If a rubber damper tears out, the camera head must not fall off the aircraft. Design the catch; there are two per aircraft, 500 a year.

Take the underside of the frame's plate as z = 0. The plate holds an M3 thread for the catch, reached from below. The head's own plate hangs under it on the dampers: its top is at z −11, it is 2 mm thick, and it has a 10 mm hole centred on that thread. In flight it floats by about a millimetre in every direction, and any touch would pass vibration to the picture.

The head weighs about 0.28 kg with its camera. At 3 g that is 8 N, which one catch may have to take alone.

The catch must stay clear in flight and still be wider than the hole. A turned post of 6061-T6 with a flange does both, held by one M3 screw through its 3.2 mm bore.

- The shank is 6 mm across, so it has 2 mm all round in the 10 mm hole, twice the float.
- It is 17 mm long: 11 mm down to the head's plate, 2 mm for that plate and 4 mm of slack below it.
- The flange is 13 mm across and 1.5 mm thick. It overlaps the hole by 1.5 mm all round when centred. If the plate slips aside until the shank stops it, the overlap is 3.5 mm on one side, so the plate still can't drop past.

The screw clamps the post hard against the frame. Its head is 5.7 mm across, narrower than the shank, so the flange's rim must hold by itself. At worst the 8 N bears on its very edge, 3.5 mm out from the shank. That makes 28 N mm, and a strip of flange only 6 mm wide would see about 12 MPa, where 6061-T6 yields at about 275 MPa. At 8 N, neither screw nor flange is worked hard.

The model, in FreeCAD:

```python
"""Keeper, the way up it is fitted. Here z = 0 is the flange's upper face; the underside of the frame's plate is at z = 17."""

import FreeCAD as App
import Part
from FreeCAD import Vector

M3_CLOSE = 3.2  # close clearance for an M3 screw
LEAD_IN = 0.3
PLATE = 2
DAMPER_GAP = 11
KEEPER_D = 6
KEEPER_FLANGE_D = 13
KEEPER_FLANGE = 1.5
KEEPER_SLACK = 4
KEEPER_LENGTH = DAMPER_GAP + PLATE + KEEPER_SLACK
d = KEEPER_D
length = KEEPER_LENGTH
flange_d = KEEPER_FLANGE_D
flange = KEEPER_FLANGE

part = Part.makeCylinder(flange_d / 2, flange, Vector(0, 0, -flange))
part = part.fuse(Part.makeCylinder(d / 2, length)).removeSplitter()
top_edges = [e for e in part.Edges if e.CenterOfMass.z > length - 0.01]
part = part.makeChamfer(LEAD_IN, top_edges)
part = part.cut(Part.makeCylinder(M3_CLOSE / 2, length + flange + 2, Vector(0, 0, -flange - 1)))

result = part
Part.show(result)
```
